Under each motor of a drone sits an electronic speed controller in a round housing, open at the bottom. The part wanted closes that opening, carries the controller and takes away its heat.

- Datum: the housing's axis, x along the arm.
- It lies in a recess 104 mm in diameter and 1.5 mm deep, and should end flush.
- Three 2.9 mm tapping screws hold it, on a radius of 46.5 mm at 0, 120 and 240 degrees.
- The opening above it is 85 mm across.
- The controller's base is 56 mm along x by 36 mm, centred, with M3 threads at x = ±20.
- Air from outside should reach the housing, and rain that gets in must run out.
- It comes off for service, with the controller on it.
- 360 a year.

One flat plate can do all three jobs if it conducts heat, so it is aluminium: 5052 sheet, 1.5 mm thick to fill the recess, laser-cut, tumbled and painted. It needs no bending and no drilling.

The disc is 103.5 mm across, which leaves 0.25 mm all round to lift it out. Five holes of 3.4 mm take the three housing screws and the two controller screws. The controller lies flat on the middle of the plate, which stays solid there, so heat spreads straight into metal that the outside air sweeps.

Six slots, 4 mm wide, flank the controller, three a side at 23, 31 and 39 mm from the centre line. They are 68, 48 and 26 mm long, so that all lead into the 85 mm opening, where air and water can pass. The first row starts 3 mm outside the controller's base.

CAD program (build123d, mm):

```python
"""Cup cover. Also the speed controller's heat sink."""

import math
from build123d import *

M3_CLEAR = 3.4
SHEET_T = 1.5
COVER_R = 52
COVER_SCREW_R = 46.5
ESC_SCREWS = [(-20, 0), (20, 0)]
CUT = Mode.SUBTRACT


def polar(radius, angle):
    return radius * math.cos(math.radians(angle)), radius * math.sin(math.radians(angle))


COVER_SCREWS = [polar(COVER_SCREW_R, 120 * k) for k in range(3)]

with BuildPart() as cover:
    with BuildSketch():
        Circle(COVER_R - 0.25)
        with Locations(*COVER_SCREWS, *ESC_SCREWS):
            Circle(M3_CLEAR / 2, mode=CUT)
        for y, length in ((23, 68), (31, 48), (39, 26)):
            with GridLocations(0, 2 * y, 1, 2):
                SlotOverall(length, 4, mode=CUT)
    extrude(amount=SHEET_T)

result = cover.part
```
